Fifty metres of tether, 58 mm thick, winds onto this part of a powered reel. The tether holds two oil hoses with a least bend radius of 120 mm and a cable. Two flanges are welded to its ends, with inner faces 758 mm apart. Their hand holes reach out to a radius of 180 mm from the reel's axis and must open into the core; their outer windows begin at 215 mm. The hoses start from fittings inside, near one flange, and must come out to the winding surface at a shallow angle. The drive slips at 650 N m, which is 2.8 kN in the first layer. The reel works outdoors; 50 are made a year.

The flanges leave a band between 180 and 215 mm radius. A shell of 400 mm outside diameter and 3 mm wall fits it, and bends the hoses at 200 mm or more. Thirteen turns at 57 mm pitch take 742 of the 758 mm, and three layers hold the 50 m.

Loads are low. Torsion gives 650 / (2π × 0.1985² × 0.003) = 0.9 MPa. One tight layer presses on the shell with 2,800 / (200 × 57) = 0.25 MPa, or about 16 MPa of hoop stress.

The blank is laser-cut from S235 and rolled, with a narrow gap left for the seam weld. The tether's slot is 170 mm along the axis and 84 mm wide, about 24° round. It is centred 270 mm from the middle, at the end away from the fittings, which gives the hoses length to turn outward. It lies opposite the seam, so the weld and the opening don't weaken the same side.

Sharp corners and bare, square edges could chafe through a hose under pressure or the cable. So the slot's corners are rounded to 15 mm and its edges to 1 mm; after painting, and before the tether is drawn through, an oil-resistant rubber edge trim for 3 mm sheet goes all round it. If the trim takes 3 mm a side, 78 mm are left for the tether's 58 mm.

The model, in FreeCAD:

```python
"""Reel core. Rolled; the tether starts through its slot, opposite the seam."""

import FreeCAD as App
import Part
from FreeCAD import Vector

REEL_FLANGE = 383
REEL_DISC_T = 8
CORE_D, CORE_T, CORE_SLOT, CORE_SLOT_Z = 400, 3, (170, 84), 270  # the slot's length and width
SLOT_CORNER_R, SLOT_EDGE_R = 15, 1  # spare the hoses; a rubber edge trim goes round the slot after painting
CORE_L = 2 * REEL_FLANGE - REEL_DISC_T
RIM_SWEEP = 359.8

r_out, r_in = CORE_D / 2, CORE_D / 2 - CORE_T
profile = Part.Face(Part.makePolygon([
    Vector(r_in, 0, -CORE_L / 2),
    Vector(r_out, 0, -CORE_L / 2),
    Vector(r_out, 0, CORE_L / 2),
    Vector(r_in, 0, CORE_L / 2),
    Vector(r_in, 0, -CORE_L / 2),
]))
shell = profile.revolve(Vector(0, 0, 0), Vector(0, 0, 1), RIM_SWEEP)

slot = Part.makeBox(CORE_D, CORE_SLOT[1], CORE_SLOT[0],
                    Vector(-CORE_D, -CORE_SLOT[1] / 2, CORE_SLOT_Z - CORE_SLOT[0] / 2))
slot = slot.makeFillet(SLOT_CORNER_R, [e for e in slot.Edges if e.Length > CORE_D - 1])
shell = shell.cut(slot)

at_slot = [e for e in shell.Edges if 1 < e.CenterOfMass.z < CORE_L / 2 - 1]  # no other edge has its middle there
shell = shell.makeFillet(SLOT_EDGE_R, [e for e in at_slot if e.Length > 2 * CORE_T])  # all but the short ones through the sheet

result = shell
Part.show(result)
```
